Datum: x from the opening's hinged edge, z from its mid-height, y inward from the panel's outer face.

- Closes a 494 x 377 mm opening in a cabinet with 220 V inside, flush with the panel.
- Turns on two 6 mm shoulder screws at x 15.5, y 13. They sit in lugs at the opening's upper and lower edges, with a 2.5 mm washer at the lower one.
- Must open past 90 degrees without touching the panel.
- Shuts on a 3 mm foam strip near the free edge. The strip's face is at y 21 and should be squeezed by a third.
- Swing-handle lock: spindle at x 440.5, z 38. Its body, 24 x 87 mm, is centred 36 below the spindle, with M3 screws 13 above and 85 below.
- Optional door switch: M3 at x 441.5, z 150 and 176.
- Earthed by a lead of its own, on an M6 weld stud on the leaf's back at x 80.5, z 150.
- Opened by hand for service. 60 needed each year.

The leaf is a shallow tray, laser-cut from 1.52 mm steel and folded on all four sides. At 489 x 372 mm it leaves 2.5 mm all round.

The folds do three jobs. They stiffen a thin sheet. They are 22 mm deep, so the free edge presses 1 mm into the foam. And the upper and lower ones carry the pivots in 6.4 mm holes, so no separate hinge is needed.

The pivot sits 13 mm in from the leaf's edge and 13 mm behind its face. As the door swings, its hinged corner passes behind the panel, and the leaf meets the opening's edge only at about 100 degrees.

The lock drops into a 25 x 88 mm cut-out, 0.5 mm larger than its body on each side. Two 3.4 mm holes hold it. Two more serve the door switch and are closed with screws if none is fitted.

Painted pivots are no safe earth, so the lead's stud is welded straight to the leaf, and its spot is masked from the paint. The stud needs no hole; the program gives its place but does not draw it.

The part in FreeCAD (millimetres):

```python
"""Front door. Here x starts at the leaf's hinged edge, 2.5 mm inside the opening's."""

import math
import FreeCAD as App
import Part
from FreeCAD import Vector

CLEAR = {3: 3.4}
SHOULDER_D = 6
SKIN, BEND, RELIEF = 1.52, 1.5, 0.6  # 16 gauge
DOOR_DEPTH = 22
DOOR_PIVOT = (13, 13)
FRONT_DOOR = {"wide": 489, "high": 372, "lock": (438, 38)}
LOCK_DROP = 36
LOCK_SCREWS = (13, -85)
DOOR_SCREWS = [(439, 150), (439, 176)]  # they blank the holes for a door switch


def folded_edge(start, end, depth):
    """A bend and wall along one edge of the floor, folded toward +y and relieved at both ends."""
    rise = Vector(0, 1, 0)
    along = (end - start).normalize()
    out = rise.cross(along)
    wall = BEND + SKIN
    c = math.sqrt(0.5)

    def at(u, v):
        return start + along * RELIEF + out * u + rise * v

    section = Part.Wire([
        Part.Arc(at(0, 0), at(wall * c, wall - wall * c), at(wall, wall)).toShape(),
        Part.makePolygon([at(wall, wall), at(wall, depth), at(BEND, depth), at(BEND, wall)]).Edges[0],
        Part.makeLine(at(wall, depth), at(BEND, depth)),
        Part.makeLine(at(BEND, depth), at(BEND, wall)),
        Part.Arc(at(BEND, wall), at(BEND * c, wall - BEND * c), at(0, SKIN)).toShape(),
        Part.makeLine(at(0, SKIN), at(0, 0)),
    ])
    return Part.Face(section).extrude(along * ((end - start).Length - 2 * RELIEF))


def pan(wide, high, depth):
    """A sheet with each edge folded toward +y to its depth, with relieved corners."""
    inset = BEND + SKIN
    left, right = inset, wide - inset
    bottom, top = inset - high / 2, high / 2 - inset
    floor = [Vector(left, 0, bottom), Vector(right, 0, bottom), Vector(right, 0, top), Vector(left, 0, top)]
    sheet = Part.makeBox(right - left, SKIN, top - bottom, floor[0])
    walls = [folded_edge(floor[k], floor[(k + 1) % 4], depth) for k in range(4)]
    return sheet.multiFuse(walls).removeSplitter()


def door_leaf(door):
    leaf = pan(door["wide"], door["high"], DOOR_DEPTH)
    pivot = Part.makeCylinder((SHOULDER_D + 0.4) / 2, door["high"], Vector(*DOOR_PIVOT, -door["high"] / 2))
    return leaf.cut(pivot)


part = door_leaf(FRONT_DOOR)
x, z = FRONT_DOOR["lock"]
opening = Part.makeBox(25, SKIN, 88, Vector(x - 12.5, 0, z - LOCK_DROP - 44))
opening = opening.makeFillet(1, [e for e in opening.Edges if e.BoundBox.YLength > SKIN / 2])
part = part.cut(opening)
for hole_x, hole_z in [(x, z + a) for a in LOCK_SCREWS] + DOOR_SCREWS:
    part = part.cut(Part.makeCylinder(CLEAR[3] / 2, SKIN, Vector(hole_x, 0, hole_z), Vector(0, 1, 0)))

result = part.removeSplitter()
Part.show(result)
```
